- Warms a bimetal strip with the motor current, so that the strip bends and trips an overload relay. Three per relay, 600,000 a year.
- Duty: about 1.6 W at 2.5 A, for an estimated strip rise of 73 K. The whole pole may lose 2 W.
- Datum (x, y, z in mm): middle of the strip at its root; y rearward, z up.
- Strip: 8 × 0.9, hanging 34 down. Its tip swings −1 to +4.5 in x, and the heater must not hinder it.
- Insulating sleeve on the strip: 9.3 × 1.7 outside, from z −1 to −25.5. The strip is bare below.
- Current leaves by a terminal whose rear face is at y −19. In all three poles this face covers x 0.3 to 3.5, up to z 0.5. It enters through the strip's bare lower end.
- Walls: 3.6 to the left and 5.4 to the right; beside the terminal 2.2 and 3.3.
- Heater temperature about 165 °C.

The strip alone has too little resistance to warm itself, so a series winding supplies the heat. Nichrome wire of 1.2 mm is bent into a flat coil that slides over the sleeve and is then squeezed onto it.

**Resistance.** Ten turns of about 25 mm plus the lead make 0.28 m, of which 0.27 m lies between the weld and the terminal. That is 1.1 × 0.27/1.13 = 0.26 Ω, or 0.26 × 2.5² = 1.6 W.

**Spacing.** At 2.4 mm pitch the bare turns stay 1.2 mm apart on the flats and 1.0 mm round the edges, where they slope, and cannot short each other. They spread the heat over 24 mm of the strip.

**Lower end.** The last straight lies at z −26.5, just below the sleeve, and steps in by the sleeve's 0.4 mm to touch the bare strip. It gives 7.6 mm for the weld.

**Lead.** It leaves at z −2.5, near the root, where the strip hardly moves, so it barely holds the strip back. Its end lies across the terminal from x 0 to 3. At least 2.7 mm of it meets the terminal in every pole, so one shape serves all three.

CAD program (build123d, mm):

```python
"""Heater."""

from build123d import *

LOAD_Y = 9.3
TERMINAL_Y = (-5.2, 5.2)
POLE_Y = 33.5
BIMETAL_T = 0.9
BIMETAL_W = 8
SLEEVE_T = 0.4
HEATER_D, HEATER_TURNS, HEATER_PITCH, HEATER_TOP = 1.2, 10, 2.4, -2.5  # 0.26 ohm, 1.6 W at 2.5 A


def heater_path(slack=0):
    """From the load terminal, down round the sleeve, to the bare tip of the strip"""
    bare, half = (BIMETAL_T + HEATER_D) / 2, (BIMETAL_W - SLEEVE_T) / 2
    r, lead = bare + SLEEVE_T + slack, LOAD_Y + TERMINAL_Y[1] + HEATER_D / 2 - POLE_Y
    with BuildLine() as path:
        FilletPolyline((3, lead, HEATER_TOP), (-r, lead, HEATER_TOP), (-r, half, HEATER_TOP), radius=r)
        for k in range(2 * HEATER_TURNS):
            way, z = (-1) ** k, HEATER_TOP - k * HEATER_PITCH / 2
            start = Vector(-way * r, way * half, z)
            end = Vector(way * (bare if k == 2 * HEATER_TURNS - 1 else r), way * half, z - HEATER_PITCH / 2)
            TangentArc(start, end, tangent=(0, way, 0))
            Line(end, end - Vector(0, 2 * way * half, 0))
    return path.wire()


path = heater_path()
d = HEATER_D

with BuildPart() as formed:
    with BuildSketch(Plane(path @ 0, z_dir=path % 0)):
        Circle(d / 2)
    sweep(path=path)

result = formed.part
```
